This slide moves an aperture selector and fibre housing 2.5 mm up and down between stops; 120 a year, for clean rooms. Positions are (right, up) in mm from the beam, seen from the front; depths run back from the guide blocks' face. Two blocks, 20 wide, sit at (31, −16.5 and 14), M3 threads 3 deep on 15 × 10. Behind come a 5 mm selector rail centred at (−1, 11), M2 at ±7.5; the housing at depth 16.5, which also bonds the slide to the cable shield, M2.5 at (−7.5, −9), (14, −9), (17, 9.5), 2.5 mm pins at (−3.5, −9), (17, 13.5); and a roller arm, M2.5 at (41.5, −4.5 and 2.5), pushed down with 29 N. A front spring post, M3 at (46, −18), pulls up 19 N. A cylinder clamp stands on the top edge at height 17.5: M2 at right 15.7, depth −0.2 and 11.3, −4.6; pins at 8.5 and 13.3, depth 2.5. The shuttle stops at −9. A fixed 5 mm pin crosses at (14, 0); the carriage lies 10 mm in front.

Selector, fibre and roller must keep their places relative to each other, so one milled piece of 6061-T6, anodised black, carries them all. The ends of the housing's bosses are masked in anodising, so that bare metal makes the bond.

The plate is 5 mm thick. An M3 × 8 screw with a 0.5 mm washer then enters the blocks' 3 mm threads by 2.5 mm. Shoulders 1 mm high lie against the guide blocks, the roller arm and the selector rail, and square each of them without a gauge.

Three 7 mm bosses reach back 16.5 mm to the housing; two are lengthened to hold its pins next to the screws. At the top edge a band 7 mm thicker toward the front gives the cylinder clamp its footing and stays 3 mm off the carriage. A lug on the same edge has the flat face that stops the shuttle.

A slot 10 mm high and 6 mm wide round the 5 mm pin gives the 2.5 mm each way. A 9 mm hole passes the beam.

CAD program (FreeCAD, mm):

```python
"""Y slide. x runs right, y back from the guide blocks' face, z up; the beam is at x = -1, z = 45."""

import math
import FreeCAD as App
import Part
from FreeCAD import Vector

DOWN = Vector(0, 0, -1)
REAR = Vector(0, 1, 0)
FRONT = Vector(0, -1, 0)
PITCH = {1.6: 0.35, 2: 0.4, 2.5: 0.45, 3: 0.5, 4: 0.7}  # ISO metric coarse
CLEAR = {1.6: 1.8, 2: 2.4, 2.5: 2.9, 3: 3.4, 4: 4.5}  # ISO 273 medium
LEAD_IN = 0.3
CORNER_R = 3.5  # milled inside corners
SMALL_R = 2.2
DOWEL_D = 2.5
PIN_L, PIN_OUT = 6, 2.3  # the short dowels that locate small pieces, and how far they stand out
PIN_GRIP = 0.02  # holes of pressed pins are reamed so much under size
BEAM_X, BEAM_Z = -1, 45
STOP_TRAVEL = 2.5  # each way to the service stops, which keep the blocks on their rails while a drive is off
APERTURE_PITCH = 5
GUIDE_H = 10
BLOCK_W = 20
BLOCK_ALONG, BLOCK_ACROSS, BLOCK_PITCH = 10, 15, 30.5
Y_RAIL_X = 30
Y_BLOCKS = (28.5, 28.5 + BLOCK_PITCH)
MINI_W = 5
MINI_HOLES = (-7.5, 7.5)
MINI_GUIDE_H = 6
MINI_X, MINI_Z = -2, 56
MINI_LEDGE = (-12, 6)  # x0, x1 of the shoulder that aligns the rail
AXIS_H = 17
NOSE_TOP = 22.5
CAM_D = 21
CAM_THROW = 2.2
ROLLER_D = 12
ROLLER_OFFSET = (CAM_D + ROLLER_D) / 2
CARRIAGE_T = 9
PAD_T = 12
CARRIAGE_REAR = GUIDE_H + CARRIAGE_T
Y_DRIVE = (22, GUIDE_H + PAD_T + AXIS_H, 103)
Y_ROLLER = (Y_DRIVE[0] + NOSE_TOP, Y_DRIVE[1] + CAM_THROW, Y_DRIVE[2] - ROLLER_OFFSET)
SLIDE_Y = CARRIAGE_REAR + GUIDE_H
SLIDE_T, BOSS_TOP, BAND_T = 5, 16.5, 7
SLIDE_LEFT, SLIDE_RIGHT, SLIDE_TOP, SLIDE_EAR, SLIDE_BOTTOM, SLIDE_STEP = -14.5, 49, 62.5, 67, 19.5, 32
SLIDE_SPLIT = Y_RAIL_X - BLOCK_W / 2
BAND = (7, 17.5, 53)  # x0, x1, z0
SLIDE_REAR = SLIDE_Y + SLIDE_T
LEDGE_W, LEDGE_H = 2, 1  # shoulders for selector rail, guide blocks and roller arm; the last two set the roller on its cam
Y_SCREWS = [(Y_RAIL_X + a * BLOCK_ACROSS / 2, z + s * BLOCK_ALONG / 2) for z in Y_BLOCKS for s in (-1, 1) for a in (-1, 1)]
HOUSING_SCREWS = [(-8.5, 36), (13, 36), (16, 54.5)]
HOUSING_PINS = [(-4.5, 36), (16, 58.5)]  # in the bosses of the first and the last screw
HOUSING_BOSS_D = 7
BEAM_HOLE_D = 9
Y_STOP, Y_STOP_D = (13, 45), 5
Y_SPRING = (45, 27)
SHUTTLE = (-5, SLIDE_REAR + MINI_GUIDE_H, MINI_Z)
SHUTTLE_W = 10
SHUTTLE_TOP = 12
ANGLE = (SHUTTLE[0] + SHUTTLE_W / 2, 24, SHUTTLE[2] + SHUTTLE_TOP)
CLAMP = (ANGLE[0] + APERTURE_PITCH, SLIDE_Y - BAND_T, SLIDE_TOP)
CLAMP_SCREW, CLAMP_FOOT_SCREW = (9.7, 6.8), (5.3, 2.4)
CLAMP_PINS = [(x, BAND_T + SLIDE_T / 2) for x in (2.5, 7.3)]
SHUTTLE_STOP, STOP_RELIEF = SHUTTLE[0] - SHUTTLE_W / 2, 1.5  # the flat face of a lug on the Y slide
ROLLER_ARM_W = 8
ROLLER_ARM_FOOT = 14
ROLLER_ARM = (Y_ROLLER[0] - ROLLER_ARM_W / 2, SLIDE_REAR, 37)
ROLLER_ARM_SCREWS = (3.5, 10.5)


def on_y(y, spots):
    return [Vector(x, y, z) for x, z in spots]


# kind, diameter, depth, direction, spots, through
SLIDE_HOLES = [
    ("drill", CLEAR[3], SLIDE_T, FRONT, on_y(SLIDE_T, Y_SCREWS), True),
    ("drill", BEAM_HOLE_D, SLIDE_T, FRONT, [Vector(BEAM_X, SLIDE_T, BEAM_Z)], True),
    ("tap", 2, SLIDE_T, FRONT, [Vector(MINI_X + s, SLIDE_T, MINI_Z) for s in MINI_HOLES], True),
    ("tap", 2.5, 6, FRONT, on_y(BOSS_TOP, HOUSING_SCREWS), False),
    ("tap", 2.5, SLIDE_T, FRONT, [Vector(ROLLER_ARM[0], SLIDE_T, ROLLER_ARM[2] + z) for z in ROLLER_ARM_SCREWS], True),
    ("tap", 3, SLIDE_T, FRONT, on_y(SLIDE_T, [Y_SPRING]), True),
    ("tap", 2, 6.3, DOWN, [Vector(CLAMP[0] + x, y - BAND_T, SLIDE_TOP) for x, y in (CLAMP_SCREW, CLAMP_FOOT_SCREW)], False),
    ("ream", DOWEL_D - PIN_GRIP, PIN_L - PIN_OUT, FRONT, on_y(BOSS_TOP, HOUSING_PINS), False),
    ("ream", DOWEL_D - PIN_GRIP, PIN_L - PIN_OUT, DOWN, [Vector(CLAMP[0] + x, y - BAND_T, SLIDE_TOP) for x, y in CLAMP_PINS], False),
]


def outline(corners):
    """A closed face at y = 0 through corners (x, z) or (x, z, radius)."""
    points = [Vector(c[0], 0, c[1]) for c in corners]
    bends = []  # start, middle and end of each corner's arc, or the sharp corner alone
    for i, corner in enumerate(corners):
        p = points[i]
        if len(corner) == 2:
            bends.append([p])
            continue
        r = corner[2]
        a = (points[i - 1] - p).normalize()
        b = (points[(i + 1) % len(points)] - p).normalize()
        half = a.getAngle(b) / 2
        reach = r / math.tan(half)
        middle = p + (a + b).normalize() * (r / math.sin(half) - r)
        bends.append([p + a * reach, middle, p + b * reach])
    edges = []
    for i, bend in enumerate(bends):
        if len(bend) == 3:
            edges.append(Part.Arc(*bend).toShape())
        edges.append(Part.LineSegment(bend[-1], bends[(i + 1) % len(bends)][0]).toShape())
    return Part.Face(Part.Wire(edges))


def slot(a, b, d, length):
    """A slot of width d around the centres a and b (x, z), from y = 0 to the rear."""
    a, b = on_y(0, [a, b])
    u = (b - a).normalize() * (d / 2)
    n = u.cross(REAR)
    wire = Part.Wire([
        Part.LineSegment(a + n, b + n).toShape(),
        Part.Arc(b + n, b + u, b - n).toShape(),
        Part.LineSegment(b - n, a - n).toShape(),
        Part.Arc(a - n, a - u, a + n).toShape(),
    ])
    return Part.Face(wire).extrude(REAR * length)


def block(x0, x1, y0, y1, z0, z1):
    return Part.makeBox(x1 - x0, y1 - y0, z1 - z0, Vector(x0, y0, z0))


def barrel(d, length, at, along):
    return Part.makeCylinder(d / 2, length, at, along)


def countersink(d, small, at, along):
    return Part.makeCone(d / 2, small / 2, (d - small) / 2, at, along)


def drill(shape, rows):
    for kind, d, depth, along, spots, through in rows:
        for at in spots:
            shape = shape.cut(barrel(d, depth, at, along))
            if kind == "tap" and not through:
                shape = shape.cut(barrel(d - PITCH[d], depth + 2 * PITCH[d], at, along))
            if kind == "ream":
                shape = shape.cut(countersink(d + 2 * LEAD_IN, d, at, along))
                if not through:
                    shape = shape.cut(barrel(round(d - 0.2, 1), depth + 0.6, at, along))
    return shape


edge = [(SLIDE_LEFT, SLIDE_STEP, 2), (SLIDE_SPLIT - 1, SLIDE_STEP, CORNER_R), (SLIDE_SPLIT - 1, SLIDE_BOTTOM, 2), (SLIDE_RIGHT, SLIDE_BOTTOM, 8), (SLIDE_RIGHT, SLIDE_EAR, 8),
        (SLIDE_SPLIT, SLIDE_EAR, 1), (SLIDE_SPLIT, SLIDE_TOP, SMALL_R), (CLAMP[0], SLIDE_TOP), (CLAMP[0] - STOP_RELIEF, SLIDE_TOP - STOP_RELIEF, SMALL_R),
        (SHUTTLE_STOP, SLIDE_TOP - STOP_RELIEF, SMALL_R), (SHUTTLE_STOP, SLIDE_EAR), (SLIDE_LEFT, SLIDE_EAR, 1)]
block_side, arm_side = Y_RAIL_X + BLOCK_W / 2, ROLLER_ARM[0] + ROLLER_ARM_W / 2

part = outline(edge).extrude(REAR * SLIDE_T)
added = [block(BAND[0], BAND[1], -BAND_T, 0, BAND[2], SLIDE_TOP)]
added.append(barrel(HOUSING_BOSS_D, BOSS_TOP, on_y(0, HOUSING_SCREWS)[1], REAR))
for screw, pin in zip(HOUSING_SCREWS[::2], HOUSING_PINS):
    added.append(slot(screw, pin, HOUSING_BOSS_D, BOSS_TOP))
added.append(block(*MINI_LEDGE, 0, SLIDE_T + LEDGE_H, MINI_Z - MINI_W / 2 - LEDGE_W, MINI_Z - MINI_W / 2))
added.append(block(arm_side, arm_side + LEDGE_W, 0, SLIDE_T + LEDGE_H, ROLLER_ARM[2], ROLLER_ARM[2] + ROLLER_ARM_FOOT))
for z in Y_BLOCKS:
    added.append(block(block_side, block_side + LEDGE_W, -LEDGE_H, 0, z - BLOCK_ALONG / 2, z + BLOCK_ALONG / 2))
for piece in added:
    part = part.fuse(piece)
part = part.removeSplitter()

stop_w = Y_STOP_D + 1
reach = (Y_STOP_D + 2 * STOP_TRAVEL - stop_w) / 2
part = part.cut(slot((Y_STOP[0], Y_STOP[1] - reach), (Y_STOP[0], Y_STOP[1] + reach), stop_w, SLIDE_T))
part = drill(part, SLIDE_HOLES)

result = part
Part.show(result)
```
